When the user drops the dust bin into a robot vacuum, its air outlet must seal against the fan's inlet with no further action.

Measured from the floor, the fan's seat is flat at z 51, a ring from 30.6 to 42.4 mm across. The bin's flat underside rests at z 53, and may stand 0.2 higher once its latches take up their play. The bin's outlet is at most 32 mm across, on the same axis. Suction inside is 0.01 bar. The part stays on the fan when the bin is lifted out, daily for years, and it must not push hard, since two plastic latches hold the bin down. We need 50,000 a year.

The gap varies from 2.0 to 2.2 mm and the push must stay small, which suits soft foam. A ring die-cut from 3 mm sheet is squeezed by 33% on the bin's rests, and still by 27% with the bin up against its latches.

The hole is 33 mm, clear of the 32 mm outlet, so the foam doesn't narrow the air way. The outside is 39.5 mm, which leaves more than 1 mm of the seat free all round for an imperfect placing. The ring is 3.25 mm wide: about as wide as it is thick, so it stands up to being pressed, and narrow enough to keep its area, and with it the push on the latches, to 370 mm². Adhesive holds it on the seat.

The model, in CadQuery:

```python
"""Fan gasket. Here z 0 is its underside, which lies on the fan's seat, 51 above the floor."""

import cadquery as cq

FOAM = 3
EYE_D = 30

result = (
    cq.Workplane("XY")
    .circle((EYE_D + 9.5) / 2)
    .circle((EYE_D + 3) / 2)
    .extrude(FOAM)
)
```
